Someone trips over a charging cable, and the wires inside must not feel it. This part holds the jacket down in a saddle and takes the pull. Three sit in each product, 60,000 a year.
- Two places hold a 16 mm lead and one a 14 mm lead, both with TPU jackets.
- Datum: the tops of two bosses, 6.2 mm across, 11.5 mm to each side of the lead. They have pilot holes, 2.6 mm at the top and 2.35 mm at the floor, 10 mm deep, for 2.9 mm thread-forming screws.
- In every place the top of the unpressed jacket stands 7.6 mm above the datum.
- Pull: 100 N along the lead, without slipping or cutting the jacket.
- In the tightest place, stay within 15.5 mm of the lead's axis sideways and 14 mm above the datum.
- Close to mains wiring, -25 to +40 °C outside.

Both leads crown at 7.6 mm, so one bar can serve all three places if its arch suits the larger. I give it an 8 mm radius with its top at 6 mm. With the ears down on the bosses, the jacket is pressed 1.6 mm, about a tenth of its diameter, and can't be pressed further.

Smooth plastic on TPU may creep, so the middle of the saddle is relieved by 1 mm over 3.4 mm. That leaves a ridge at each edge to bite against a pull either way. The bar is 7 mm wide and 30 mm long, and its back is 5 mm thick over the ridges. The ears are 4 mm thick with 3.2 mm holes, so a 13 mm screw gets 9 mm into the boss. The screw heads sit in pockets beside the arch.

Glass-filled flame-retardant nylon keeps its stiffness under lasting screw load. It is moulded, parted at the ears. Holding 100 N is to be tested on both leads.

CAD program (OpenSCAD, mm):

```openscad
// Clamp bar.

$fn = 96;

VEHICLE_D = 16;
CLEAR = 3.2;
CLAMP_W = 7;
CLAMP_PITCH = 23;
CLAMP_ARCH = 6;
CLAMP_EAR = 4;
CLAMP_BACK = 5;
CLAMP_RIDGE = 1;
TAPER = 1;
eps = 0.01;

// A solid of revolution about z, from [diameter, z] points.
module turned(points) {
    rotate_extrude()
        polygon([for (p = points) [p[0] / 2, p[1]]]);
}

// The arch and its ears, seen along the lead.
module profile() {
    difference() {
        union() {
            translate([0, CLAMP_ARCH - VEHICLE_D / 2])
                circle(VEHICLE_D / 2 + CLAMP_BACK);
            translate([-CLAMP_PITCH / 2 - CLAMP_W, -eps])
                square([CLAMP_PITCH + 2 * CLAMP_W, CLAMP_EAR + eps]);
        }
        translate([0, CLAMP_ARCH - VEHICLE_D / 2])
            circle(VEHICLE_D / 2);
    }
}

// The outline from above, with drafted sides.
module outline() {
    h = 2 * CLAMP_ARCH;
    hull()
        for (y = [-1, 1] * CLAMP_PITCH / 2)
            translate([0, y, 0])
                cylinder(h = h, r1 = CLAMP_W / 2, r2 = CLAMP_W / 2 - h * tan(TAPER));
}

difference() {
    intersection() {
        rotate([90, 0, 90])
            linear_extrude(2 * CLAMP_W, center = true)
                profile();
        outline();
    }

    // leaves a ridge on each side of the saddle
    translate([0, 0, CLAMP_ARCH - VEHICLE_D / 2 + CLAMP_RIDGE])
        rotate([0, 90, 0])
            cylinder(h = 3.4, r = VEHICLE_D / 2, center = true);

    for (y = [-1, 1] * CLAMP_PITCH / 2)
        translate([0, y, 0])
            turned([
                [0, -eps], [CLEAR, -eps], [CLEAR, 0], [CLEAR + 0.1, CLAMP_EAR],
                [5.8, CLAMP_EAR], [6, 2 * CLAMP_ARCH], [0, 2 * CLAMP_ARCH]
            ]);
}
```
